Please design the beam that carries one motor of a folding hexacopter. A thousand are needed a year.

Measure from the fold's vertical pivot axis, outward.
- Two vertical 8 mm bushes are bonded through the beam, at 0 and 40 mm. Saddles with a 30 mm round bed hold it there between two plates.
- A moulded plug sits in the inner end and leaves the motor leads a way in on either side; its shoulder stands at -12 mm.
- The motor pod grips a 30 mm round from 322 to 364 mm, where it has a shoulder. Upright pegs of 3.8 mm at 344.5 mm, above and below, key it.
- The motor axis is at 418 mm: 30 N upward, 0.7 N m of torque about the vertical.
- Three 3 mm motor leads should run hidden.

The motor must stand upright when the bushes do. Every gram costs flight time, and we can't cut carbon fibre.

A round tube suits both grips and hides the leads. I take phenolic laminate, 30 mm outside with a 1.5 mm wall; it has about half aluminium's density and insulates the leads.

It is sawn to 375 mm. Each end stops 0.5 mm short of its shoulder, so the bushes and pegs alone place the tube. The holes at 0 and 40 mm are 8.1 mm, which leaves a glue gap round the bushes; the peg hole is 4 mm. Both ends are drilled in one jig, so the pod comes out square to the fold.

The weakest section is the hole at 40 mm, where about 8,800 mm⁴ remain: 30 x 378 x 14.4 / 8,800 = 19 MPa, well within the material. Stiffness is the weak side. At 7 GPa the motor rises 30 x 378³ / (3 x 7,000 x 13,670) = 5.6 mm at full thrust, which has to be tested in flight control.

The part in CadQuery (millimetres):

```python
"""Middle arm."""

import cadquery as cq

ARM_D = 30
ARM_WALL = 1.5
ARMS = {"front": (-60, -40, 250, -45), "middle": (0, 23, 418, -103), "rear": (60, 76.5, 500, 13.5)}
LOCK_R = 40
ARM_TAIL = 12
BUSH_D = 8
BOND_PLAY = 0.1
END_GAP = 0.5  # sawn ends stay clear, so that bushes and pegs alone place the tube
TUBE_END, KEY_X, KEY_D = -54, -73.5, 4  # from the motor axis


def tube(d, wall, start, end, holes=()):
    """A tube along x, cross-drilled along z at (x, diameter)."""
    length = (
        cq.Workplane("YZ")
        .workplane(offset=start)
        .circle(d / 2)
        .circle(d / 2 - wall)
        .extrude(end - start)
    )
    for x, hole in holes:
        length = length.cut(cq.Workplane("XY").center(x, 0).circle(hole / 2).extrude(d / 2 + 1, both=True))
    return length


def arm_holes(kind):
    return [(0, BUSH_D + BOND_PLAY), (LOCK_R, BUSH_D + BOND_PLAY), (ARMS[kind][2] + KEY_X, KEY_D)]


kind = "middle"

result = tube(ARM_D, ARM_WALL, END_GAP - ARM_TAIL, ARMS[kind][2] + TUBE_END - END_GAP, arm_holes(kind))
```
